Chassis floor of a two-tray waiter robot; 200 a year. Millimetres from the axle's midpoint, x across, y rearward. Underside 102 above a sometimes damp floor.

- Mast: four M6, 80 square, central; 48 kg robot with its dishes, about 48 N m forward from dishes, trays, their carrier and the forearms.
- Wheels 125 x 35 at x ±184, axle 62.5 above the floor, rising 7.8.
- Pivot blocks centred at (±137.6, −98): M6 at ±(9, 12) from there, 3 mm pins at ±(−10, 14).
- M6 spring guides (±112, −44); M8 buffers (±137.6, −44); M6 skids (±158, −168).
- M5 battery screws (±60, 109), (±137, 109); M4 sensors (±72, −112), (±47, −76).
- 22 mm cable bushes (±72, 42), (0, −88).
- Castor beams underneath at y 122 and −183.
- Rounded skirt inside: 224 each side, 239 ahead, 178 behind. Six M5 lug screws, 25 inside it, toward (±148, −200), (±210, −105), (±190, 100), need 2.5 float.

Every load and position in the chassis meets here, so I want one flat, stiff datum with all its holes in one piece. That is laser-cut S235, powder coated against damp floors, and the castor supports can be welded to it.

It is 6.35 mm thick, which gives the M6 and M8 screws about five or six turns of thread in the plate itself. The outline is 432 x 403 mm, with corner radii of 170 mm in front and 150 mm behind to follow the rounded skirt; about 8 mm stays free in front, and 2 to 3 mm where the two come closest, at the front flanks.

The wheels rise through the plate. Fully up, a wheel cuts the underside over 108 mm, so each well is 116 mm long. It starts at x = 162, 4.5 mm inside the tread, and is open to the edge.

The pivot blocks get 3 mm pin holes beside their clearance holes, because the pins set the wheels' direction. The skirt's M5 screws pass 10 mm holes, which give the 2.5 mm of float.

The model, in CadQuery:

```python
"""Base plate. Its underside is at z = 0, 39.5 above the axle's midpoint."""

import math
import cadquery as cq

PLATE = 4.76
THICK = 6.35
DRAFT = 2.6  # of the forming tools, degrees
CLEAR = {3: 3.4, 4: 4.5, 5: 5.5, 6: 6.6}  # clearance holes
SKIRT = [(12, 233, 248, 186, 2.9), (160, 226, 241, 179, 2.9), (275, 216, 227, 174, 3), (400, 202, 203, 164, 3), (540, 181, 169, 147, 3),
         (685, 153, 126, 121, 2.8), (760, 134, 107, 105, 2.6), (815, 118, 93, 93, 2.5), (848, 105, 83, 83, 2.4), (866, 97, 77, 77, 2.4)]
SKIRT_WALL = 4
LUG_AIMS = [(148, -200, 0.6), (210, -105, 0.25), (190, 100, 0.5)]  # where the lugs are bonded on each side, and their glue lines
LUG_SCREW = 25
LUG_HOLE = 10
PIN_D = 3
BASE_Z = 102
BASE_TOP = BASE_Z + THICK
BASE_W, BASE_FRONT, BASE_BACK, BASE_FRONT_R, BASE_BACK_R = 432, -232, 171, 170, 150
WELL, BASE_LEADS, BASE_LEAD_D = (54, 116), [(-72, 42), (72, 42), (0, -88)], 22
SIDE_SKID_X = 158
SIDE_SKID_Y = -168
GUIDE_Y = -112
GUIDE_PITCH = 144
READER_Y = -76
READER_PITCH = 94
BATTERY_Y = 109
CRADLE_SCREW_X = 60
STRAP_SCREW_X = 137
AXLE_Y = 0
GEAR_X = 126
HOUSING_FLANGE = 29
PIVOT_L = 40
PIVOT_ARM = 90
PIVOT_Y = AXLE_Y - PIVOT_ARM
SWING_X = GEAR_X + HOUSING_FLANGE
CHEEK_X = SWING_X - PIVOT_L + 0.5
BLOCK_X = (CHEEK_X + PLATE + SWING_X) / 2
BLOCK_AHEAD = 8
BLOCK_BOLT = (9, 12)
BLOCK_PIN = (-10, 14)
SPRING_X = 112
SPRING_ARM = 46
SPRING_Y = PIVOT_Y + SPRING_ARM
BUFFER = (30, 20, 8, 20)
FOOT_BOLTS = 80
SIDES = (-1, 1)


def sin(degrees):
    return math.sin(math.radians(degrees))


def tan(degrees):
    return math.tan(math.radians(degrees))


def corners(width, length):
    return [(i * width / 2, j * length / 2) for i in SIDES for j in SIDES]


def arch(z, half, depth, n, draft, count=8):
    """Points at even steps on half a rounded outline, from +x over +y to -x; its flanks lean in by the draft."""
    rises = [sin(k * 0.25) ** (2 / n) for k in range(361)]
    fine = [cq.Vector((half - tan(draft) * depth * r) * (1 - r ** n) ** (1 / n), depth * r, z) for r in rises]
    run = [0]
    for a, b in zip(fine, fine[1:]):
        run.append(run[-1] + (b - a).Length)
    quarter = []
    for k in range(count):
        s = run[-1] * k / count
        i = sum(r <= s for r in run) - 1
        quarter.append(fine[i] + (fine[i + 1] - fine[i]) * ((s - run[i]) / (run[i + 1] - run[i])))
    return [*quarter, cq.Vector(0, depth, z), *(cq.Vector(-p.x, p.y, z) for p in quarter[::-1])]


def even(rows, count):
    """Rows at even steps, on curves that pass through the given ones and never overshoot them."""
    steps = [math.hypot(b[0] - a[0], max(abs(v - u) for u, v in zip(a[1:4], b[1:4]))) for a, b in zip(rows, rows[1:])]
    rates = [[(v - u) / h for u, v in zip(a, b)] for a, b, h in zip(rows, rows[1:], steps)]
    slopes = [rates[0], *([2 * p * q / (p + q) if p * q > 0 else 0 for p, q in zip(a, b)] for a, b in zip(rates, rates[1:])), rates[-1]]
    out = []
    for i in range(count):
        s, k = i * sum(steps) / (count - 1), 0
        while k < len(steps) - 1 and s > steps[k]:
            s, k = s - steps[k], k + 1
        t, h = s / steps[k], steps[k]
        out.append([(1 + 2 * t) * (1 - t) ** 2 * a + t * (1 - t) ** 2 * h * p + t * t * (3 - 2 * t) * b + t * t * (t - 1) * h * q
                    for a, b, p, q in zip(rows[k], rows[k + 1], slopes[k], slopes[k + 1])])
    return out


def inset(grid, wall):
    """A net of points moved inward by the wall, square to its surface."""
    out = []
    for i, row in enumerate(grid):
        below, above = grid[max(i - 1, 0)], grid[min(i + 1, len(grid) - 1)]
        ends = [row[0], *row, row[-1]]
        out.append([p - (ends[j + 2] - ends[j]).cross(above[j] - below[j]).normalized() * wall for j, p in enumerate(row)])
    return out


def levelled(row):
    z = sum(p.z for p in row) / len(row)
    return [cq.Vector(p.x, p.y, z) for p in row]


def half_room(rows, side, wall, count, draft=DRAFT):
    """The room inside the front (side -1) or back (1) half of a body through rows, which reaches 1 past the parting."""
    grid = [[cq.Vector(side * p.x, side * p.y, p.z) for p in arch(z, half, back if side > 0 else front, n, draft)]
            for z, half, front, back, n in even(rows, count)]
    grid = inset(grid, wall)
    grid = [levelled(grid[0]), *grid[1:-1], levelled(grid[-1])]
    grid = [[cq.Vector(row[0].x, -side, row[0].z), *row[1:-1], cq.Vector(row[-1].x, -side, row[-1].z)] for row in grid]
    return cq.Solid.makeLoft([
        cq.Wire.assembleEdges([cq.Edge.makeSpline(row, parameters=list(range(len(row)))), cq.Edge.makeLine(row[-1], row[0])])
        for row in grid
    ])


def spot(body, start, direction):
    """Where a line of sight leaves a body, and the outward normal there."""
    sight = cq.Edge.makeLine(start, start + direction * 3).intersect(body)
    end = max(sight.Vertices(), key=lambda v: v.Center().dot(direction))
    face = min(body.Faces(), key=lambda f: f.distance(end))
    return end.Center(), face.normalAt(end.Center())


def lug_screws():
    """Each lug stands on the base plate, with its tab against the skirt's inside and its foot inward."""
    rooms = {side: half_room(SKIRT, side, SKIRT_WALL, 14) for side in SIDES}
    places = []
    for x, y, glue in [(s * x, y, glue) for x, y, glue in LUG_AIMS for s in SIDES]:
        point, normal = spot(rooms[1 if y > 0 else -1], cq.Vector(0, 0, BASE_TOP), cq.Vector(x, y, 0))
        foot = point - cq.Vector(normal.x, normal.y, 0).normalized() * (glue + LUG_SCREW)
        places.append((foot.x, foot.y))
    return places


BLOCK_BOLTS, BLOCK_DOWELS = ([(s * x, s * y - BLOCK_AHEAD) for s in SIDES] for x, y in (BLOCK_BOLT, BLOCK_PIN))
BLOCK_SCREWS, BLOCK_PINS = ([(s * BLOCK_X + x, PIVOT_Y + y) for s in SIDES for x, y in points] for points in (BLOCK_BOLTS, BLOCK_DOWELS))
SPRINGS, BUFFERS = ([(s * x, SPRING_Y) for s in SIDES] for x in (SPRING_X, BLOCK_X))
HANGERS = [(s * pitch / 2, y) for y, pitch in ((GUIDE_Y, GUIDE_PITCH), (READER_Y, READER_PITCH)) for s in SIDES]
BATTERY_SCREWS = [(s * x, BATTERY_Y) for x in (CRADLE_SCREW_X, STRAP_SCREW_X) for s in SIDES]
SIDE_SKIDS = [(s * SIDE_SKID_X, SIDE_SKID_Y) for s in SIDES]

lugs = lug_screws()
wells = (
    cq.Workplane("XY")
    .pushPoints([(s * BASE_W / 2, AXLE_Y) for s in SIDES])
    .rect(2 * WELL[0], WELL[1])
    .extrude(THICK)
    .edges("|Z")
    .fillet(8)
)
plate = (
    cq.Workplane("XY", origin=(0, 0, THICK))
    .center(0, (BASE_FRONT + BASE_BACK) / 2)
    .rect(BASE_W, BASE_BACK - BASE_FRONT)
    .extrude(-THICK)
    .edges("|Z and <Y")
    .fillet(BASE_FRONT_R)
    .edges("|Z and >Y")
    .fillet(BASE_BACK_R)
    .cut(wells)
)
result = (
    plate.center(0, -(BASE_FRONT + BASE_BACK) / 2)
    .pushPoints(corners(FOOT_BOLTS, FOOT_BOLTS) + SPRINGS).hole(6)  # M6
    .pushPoints(BUFFERS).hole(BUFFER[2])  # M8
    .pushPoints(BLOCK_SCREWS + SIDE_SKIDS).hole(CLEAR[6])
    .pushPoints(BLOCK_PINS).hole(PIN_D)
    .pushPoints(lugs).hole(LUG_HOLE)
    .pushPoints(HANGERS).hole(CLEAR[4])
    .pushPoints(BATTERY_SCREWS).hole(5)  # M5
    .pushPoints(BASE_LEADS).hole(BASE_LEAD_D)
)
```
